- Spacer in the pivot of a folding rack: it takes a screw's clamping force so that the turning parts stay free.
- Clamped between the 13 mm flange of an M6 rivet nut, whose mouth is 7.2 mm wide, and the 13 mm head of an M6 screw.
- Screw tightened to 4 N m, about 3.3 kN.
- Round it turns a plastic bush, 22 mm long from the nut's face, bore 10.2 mm at its narrowest.
- Between bush and screw head sits a wave washer, 8.2 × 13 mm, which must be held centred and squeezed to 1.0 mm.
- Two per rack, 10,000 a year. Indoors, near wet cases and cleaning agents.

Its length is the sum of what it must clear: 22 mm of bush and 1.0 mm of washer make 23 mm. An error here goes straight into the washer's force, so the sleeve is faced to length after parting.

I turn it from drawn brass bar, which cuts fast and runs well against plastic. The stock diameter of 10 mm leaves 0.2 mm of play in the bush and needs no turning. The bore is 6.2 mm for the M6 screw.

The washer's bore is smaller than the sleeve, so the last 1.6 mm is necked to 8 mm to centre it. The neck's shoulder lies 0.6 mm inside the bush, where the washer can't catch on it. The neck is the weakest section: 3.3 kN on 20 mm² is about 165 MPa. Chamfers of 0.2 mm ease the 10 mm edges.

CAD program (CadQuery, mm):

```python
"""Pivot sleeve. Takes the pivot screw's preload past bush and leg; its neck centres the wave washer."""

import cadquery as cq

BUSH_L = 22
WAVE_FITTED = 1
SLEEVE_D, SLEEVE_BORE, SLEEVE_CHAMFER, NECK_D, NECK_L = 10, 6.2, 0.2, 8, 1.6
SLEEVE_L = BUSH_L + WAVE_FITTED

sleeve = (
    cq.Workplane("XY")
    .circle(SLEEVE_D / 2)
    .extrude(SLEEVE_L - NECK_L)
    .edges("%CIRCLE")
    .chamfer(SLEEVE_CHAMFER)
    .faces(">Z")
    .workplane()
    .circle(NECK_D / 2)
    .extrude(NECK_L)
    .faces(">Z")
    .workplane()
    .hole(SLEEVE_BORE)
)

result = sleeve
```
